In a tilting camera head, one side plate carries the free end of the tilt axis. Measure from that axis: x forwards, y up.

- Bearing: 12.7 mm outside, 4.76 mm wide, flange 13.9 × 1.14 mm on the plate's outer face. A spacer 0.3 mm beyond the flange keeps it from leaving.
- Base: 12.5 × 6 mm tabs at x = ±15.45, y = -35.8 mm, with a No. 4 screw between them.
- Spacer bar: 4-40 screw at x = 7.3, y = 11.5 mm.
- Servo screws behind the plate, to be reached by a 4.5 mm driver shank: (-6.4, 13.4), (-13.4, 6.4), (27.6, -20.5), (20.5, -27.6).
- The plate also screens the servo from knocks. Its case and flange slope down forwards at 45°, 19.8 mm wide, ending 36.9 mm from the axis.
- A camera plate, underside 22.9 mm from the axis and 50.8 mm wide, swings over it: at least 60° forward and 95° back.
- Load: 5 N radial. Quantity: 1,500 a year.

The load is small and the bearing cannot leave its seat, so ABS is good enough here. I laser-cut the plate from 6 mm sheet with the seat undersize, then ream it to 12.64 mm. That is a 0.06 mm press, and if the plastic relaxes, the flange and the spacer still hold the bearing.

A tail 26.6 mm wide runs 38.8 mm down the slope and covers the servo's case and flange. The plate also covers the servo's screws, so four 5 mm holes let the driver through.

The crown has a radius of 19.05 mm and stays 3.85 mm inside the camera plate's path. Behind, the plate is cut back to x = -15 mm above the foot for the same swing.

Two 12.8 × 6.3 mm slots fit the base's tabs with 0.3 mm of play. A 3.1 mm hole between them takes the screw that keeps the joint shut.

The model, in CadQuery:

```python
"""Bearing upright."""

from math import cos, radians, sin, sqrt
import cadquery as cq

T = 6.0
PLAY = 0.3                      # tab in slot
CORNER_R = 3.0
TAPPING_CLEAR = 3.1
ACCESS = 5.0                    # passes the 4.5 mm shank of a PH1 screwdriver
SERVO_MID = 10.0
SERVO_HOLES = [(SERVO_MID + x, y) for x in (-24, 24) for y in (-5, 5)]      # 48 x 10 pattern
TILT_OD = 12.7
BRACE_CLEAR = 3.0
BASE_W, BASE_TAB = 43.4, 12.5
AXIS_H = 38.8                   # tilt axis above the base's underside
FOOT_W, FOOT_RIM = 50.0, 3.2
SLANT, TAIL_L, TAIL_W = 45, 38.8, 26.6
CROWN_D = 38.1                  # round top
BACK_X = 15.0                   # the back is cut away above the foot, to let the top plate swing past upright
BRACE_AT = (-3.0, 13.3)         # along and across the servo; a camera screw's head, up to 6.5 high, passes over it
TILT_SEAT = TILT_OD - 0.06      # the bearing is captive between its flange and the spacer
FOOT_Y = T / 2 - AXIS_H         # middle of the base, on an upright
KNEE_Y = FOOT_W / 2 - TAIL_L / cos(radians(SLANT))      # top of an upright's foot


def slanted(along, across):
    """A point on an upright, given along and across the slanted servo."""
    c, s = cos(radians(SLANT)), sin(radians(SLANT))
    return along * c + across * s, across * c - along * s


TILT_SERVO_HOLES = [slanted(x, y) for x, y in SERVO_HOLES]
BRACE_HOLE = slanted(*BRACE_AT)


def upright():
    """The plate without its bearing seat and access holes: outline, foot slots, and the holes for the foot screw and the spacer bar."""
    sole = -AXIS_H - FOOT_RIM
    crown_r = CROWN_D / 2
    crown_front = slanted(sqrt(crown_r**2 - (TAIL_W / 2) ** 2), TAIL_W / 2)
    crown_back = (-BACK_X, -sqrt(crown_r**2 - BACK_X**2))
    slot_x = (BASE_W - BASE_TAB) / 2
    return (
        cq.Workplane("XY")
        .moveTo(-FOOT_W / 2, sole)
        .lineTo(FOOT_W / 2, sole)
        .lineTo(FOOT_W / 2, KNEE_Y)
        .lineTo(*slanted(TAIL_L, TAIL_W / 2))
        .lineTo(*crown_front)
        .threePointArc((0, crown_r), crown_back)
        .lineTo(-BACK_X, KNEE_Y)
        .lineTo(-FOOT_W / 2, KNEE_Y)
        .close()
        .extrude(T)
        .edges("|Z")
        .fillet(CORNER_R)
        .faces(">Z")
        .workplane(origin=(0, 0, 0))
        .pushPoints([(-slot_x, FOOT_Y), (slot_x, FOOT_Y)])
        .rect(BASE_TAB + PLAY, T + PLAY)
        .cutThruAll()
        .pushPoints([(0, FOOT_Y)])
        .hole(TAPPING_CLEAR)
        .pushPoints([BRACE_HOLE])
        .hole(BRACE_CLEAR)
    )


result = (
    upright()
    .faces(">Z")
    .workplane(origin=(0, 0, 0))
    .pushPoints([(0, 0)])
    .hole(TILT_SEAT)
    .pushPoints(TILT_SERVO_HOLES)
    .hole(ACCESS)
)
```
